Four keys on a mower's control panel need a soft mat that presses the switches and keeps hose water off them. 20,000 a year.

Datum: the top of the circuit board, at the middle of the key row. The keys are 20 mm apart along y. The panel's openings are one round, 11.6 mm, at y -30, and three of 10.6 x 12.6 at y -10, 10 and 30. The panel's underside is 5.7 mm over the board and its outer face 7.9. The switches' tops are 2.5 mm over the board. The board, 1.6 thick, has two holes of 2.1 at y ±20.

A display stands 9.5 mm to one side of the row, the board ends 10 mm to the other, and screw bosses stand 44.9 from the middle. Keys must not stick, and must be easy to feel with gloves.

One piece of silicone forms the keys, their springs and the seal. It stays soft in frost and sun, and pressing it in a mould gives all of these at once.

The mat is 18 x 81 mm and 4.7 mm high, which leaves 1 mm under the panel. A thin lip round its edge bridges that gap. It stands 1.7 mm high when free, so the panel bends it by 0.7, and it leans toward the keys. Water that comes in through the openings then presses it tighter against the panel.

Under each key the mat is hollowed to a skin of 0.8 mm, which gives and returns the key. A 4 mm stem ends 0.3 mm over the switch, so no key is held down by tolerance. The keys have 0.3 mm all round and stand 0.8 mm proud, for gloves.

The board shuts each hollow, and a stroke of 0.5 mm displaces about a tenth of its air. With no way out or back but under the mat, that air would stiffen the press, and suction would slow the key's return. So a groove in the mat's underside, 2 mm wide and 0.5 mm deep, leads from each hollow to the mat's long edge, which is on the dry side of the lip. The grooves open toward the board's end, since the display stands only 0.5 mm from the mat's other edge.

Two pips in the board's holes keep the keys centred in their openings.

CAD program (CadQuery, mm):

```python
"""Key mat. Stands on the panel's board; each key has a stem 0.3 over its switch. Its lip, drawn free, seals against the panel and leans toward the keys, so that water presses it shut."""

import math
import cadquery as cq

THIN = 2.2  # trim and small covers
DRAFT = 1
SIDES = (-1, 1)  # left, right
KEYPAD_Z = 245.5
KEY_PITCH, KEY_SIZE, POWER_KEY_D = 20, (10, 12), 11
MAT_SIZE, MAT_SKIN = (18, 3 * KEY_PITCH + KEY_SIZE[1] + 9), 0.8  # the key mat, and the skin that carries each key
MAT_GAP, MAT_LIP = 1, (0.8, 1.7, 45)  # under the panel; the sealing lip that spans it: width, free height, lean
MAT_VENT = (2, 0.5)  # the groove through which each hollow breathes: width, depth
MAT_PIPS = [(side * KEY_PITCH, 0) for side in SIDES]
MAT_PIP_D = 2
PANEL_BOARD_Z = 236
BOARD = 1.6


def tan(degrees):
    return math.tan(math.radians(degrees))


def prism(size, radius, z0, z1, draft=DRAFT, grow=0):
    """The rounded rectangle, moved outward by grow at z0, drawn to z1 and narrowing by the draft."""
    outline = cq.Sketch().rect(size[0] + 2 * grow, size[1] + 2 * grow).vertices().fillet(radius + grow)
    return cq.Workplane("XY", origin=(0, 0, z0)).placeSketch(outline).extrude(z1 - z0, taper=draft)


height = KEYPAD_Z - THIN - MAT_GAP - PANEL_BOARD_Z - BOARD
key_top = height + MAT_GAP + THIN + 0.8
width, rise, lean = MAT_LIP
key_places = [(k - 1.5) * KEY_PITCH for k in range(4)]


def lip(depth):
    return prism(MAT_SIZE, 4, height, height + rise, lean, -height * tan(DRAFT) - depth)


mat = prism(MAT_SIZE, 4, 0, height).union(lip(0).cut(lip(width)))

# The round power key, and the three others.
power, *others = key_places
mat = mat.union(
    cq.Workplane("XY", origin=(0, power, height)).circle(POWER_KEY_D / 2).extrude(key_top - height, taper=DRAFT)
)
key = prism(KEY_SIZE, 2, height, key_top)
for y in others:
    mat = mat.union(key.translate((0, y, 0)))

hollow = prism((KEY_SIZE[0] + 3, KEY_SIZE[1] + 4), 2, 0, height - MAT_SKIN)
for y in key_places:
    mat = mat.cut(hollow.translate((0, y, 0)))

# the vents run from the hollows to the long edge away from the display
vent_x0, vent_x1 = KEY_SIZE[0] / 2, MAT_SIZE[0] / 2 + 1
vents = (
    cq.Workplane("XY")
    .pushPoints([((vent_x0 + vent_x1) / 2, y) for y in key_places])
    .rect(vent_x1 - vent_x0, MAT_VENT[0])
    .extrude(MAT_VENT[1], taper=DRAFT)
)
mat = mat.cut(vents)

# stems and pips, drawn downward: local x runs along the mat
stems = (
    cq.Workplane("YX", origin=(0, 0, height))
    .pushPoints([(y, 0) for y in key_places])
    .circle(4 / 2)
    .extrude(height - 2.8, taper=DRAFT)
)
pips = cq.Workplane("YX").pushPoints(MAT_PIPS).circle(MAT_PIP_D / 2).extrude(BOARD, taper=3)

result = mat.union(stems).union(pips)
```
